This gear picks up the drive for a lathe's live tool holder, 4 N m both ways at up to 5,000 rpm, by meshing with the turret's own 30-tooth bevel gear of module 2 and 20 degrees, cut for a 15-tooth mate at right angles. From the pinion's back face, the turret gear's axis is 46.5 mm up; a 20 mm shaft seal runs on the first 5 mm, and a 14 mm washer clamps the gear at 26 mm onto a 10 mm shaft with a 3 mm key. Every tool change takes it through a 32 mm bore. The maker, who needs 300 a year, has no bevel gear generator and can't grind tooth flanks.

Fifteen teeth at module 2 give a 30 mm pitch circle and a full crown of 33.6 mm, too big for the bore. I turn the crown down to 31.8 mm, which costs a little tooth height at the heel and leaves 0.1 mm a side.

The face is 12 mm wide. At its middle, 12.3 mm from the axis, the torque makes 325 N.

Flanks can't be corrected after hardening, so the steel is 31CrMoV9: turned, broached, milled on five axes, then nitrided without a quench. Nitriding also gives the seal a hard track, which is ground with the bore.

The seal's neck is 20 mm across and keeps 3.4 mm of steel outside the keyway's corners. A 0.5 mm fillet joins it to the 25 mm hub, and a 0.5 mm chamfer leads it into the seal.

The part in CadQuery (millimetres):

```python
"""Drive pinion."""

from math import acos, atan, cos, pi, radians, sin, tan
import cadquery as cq

EDGE = 0.5  # chamfers of turned ends and hole mouths
SEAL_BORE = 20
KEY_WIDTH, KEY_IN_HUB = 3, 1.4
PRESSURE_ANGLE, BACKLASH = 20, 0.03  # backlash: off each gear's teeth
MODULE, TEETH, MATE_TEETH = 2, 15, 30
FACE, CROWN_D, HUB_D, BORE, LENGTH = 12, 31.8, 25, 10, 26
MOUNTING = 46.5  # from the back face to the mate's axis
HUB_FILLET = 0.5
PINION_NECK_L = 5  # runs in the shank's seal


def tooth_gap(module, teeth):
    """The room between two involute teeth, with the pitch point at the origin."""
    pitch_r, angle = module * teeth / 2, radians(PRESSURE_ANGLE)
    flank = []
    for height in (-1.25, -0.9, -0.6, -0.3, 0, 0.4, 0.8, 1.2):
        r = pitch_r + height * module
        roll = acos(min(1, pitch_r * cos(angle) / r))
        half = pi / 2 / teeth + BACKLASH / 2 / pitch_r + tan(roll) - roll - tan(angle) + angle
        flank.append((r * cos(half) - pitch_r, r * sin(half)))
    other = [(x, -y) for x, y in reversed(flank)]
    return (
        cq.Workplane("XY")
        .spline(flank)
        .lineTo(*other[0])
        .spline(other[1:], includeCurrent=True)
        .close()
        .extrude(-1)
        .edges("|Z and <X")
        .fillet(0.35 * module)
        .faces(">Z")
        .wires()
        .val()
    )


def bevel_cone():
    """Pitch radius, pitch angle, and the size of the toe as a share of the heel."""
    r, angle = MODULE * TEETH / 2, atan(TEETH / MATE_TEETH)
    return r, angle, 1 - FACE * sin(angle) / r


def bevel_outline():
    """(r, z) of the blank: up the back cone, over the crown and the face cone, into the dished toe."""
    r, angle, toe = bevel_cone()
    tip_r, tip_drop = r + MODULE * cos(angle), r / tan(angle) - MODULE * sin(angle)
    back = [(d / 2, MOUNTING - r / tan(angle) + (d / 2 - r) * tan(angle)) for d in (HUB_D, CROWN_D)]
    face = [(x, MOUNTING - tip_drop * x / tip_r) for x in (CROWN_D / 2, toe * tip_r)]
    return [*back, *face, (toe * tip_r - (face[1][1] - LENGTH) / tan(angle), LENGTH)]


def make_blank():
    """The turned blank, with its neck and its chamfered bore."""
    neck_r, bore_r = SEAL_BORE / 2, BORE / 2
    return (
        cq.Workplane("XZ")
        .moveTo(bore_r + EDGE, 0)
        .lineTo(neck_r - EDGE, 0)
        .lineTo(neck_r, EDGE)
        .lineTo(neck_r, PINION_NECK_L - HUB_FILLET)
        .tangentArcPoint((HUB_FILLET, HUB_FILLET))
        .lineTo(HUB_D / 2, PINION_NECK_L)
        .polyline(
            [
                *bevel_outline(),
                (bore_r + EDGE, LENGTH),
                (bore_r, LENGTH - EDGE),
                (bore_r, EDGE),
            ],
            includeCurrent=True,
        )
        .close()
        .revolve(360, (0, 0, 0), (0, 1, 0))
    )


def make_gap_cutter():
    """One tooth gap, tapering towards the apex of the pitch cone."""
    r, angle, toe = bevel_cone()
    gap = tooth_gap(MODULE, TEETH / cos(angle))
    sections = []
    for share in (1.05, toe - 0.05):
        plane = cq.Plane(
            origin=(share * r, 0, MOUNTING - share * r / tan(angle)),
            xDir=(cos(angle), 0, sin(angle)),
            normal=(-sin(angle), 0, cos(angle)),
        )
        sections.append(gap.scale(share).moved(cq.Location(plane)))
    return cq.Workplane(obj=cq.Solid.makeLoft(sections))


pinion = make_blank()
cutter = make_gap_cutter()
for i in range(TEETH):
    pinion = pinion.cut(cutter.rotate((0, 0, 0), (0, 0, 1), (i + 0.5) * 360 / TEETH))

keyway = cq.Workplane("XY").box(BORE / 2 + KEY_IN_HUB, KEY_WIDTH, LENGTH, centered=(False, True, False))

result = pinion.cut(keyway)
```
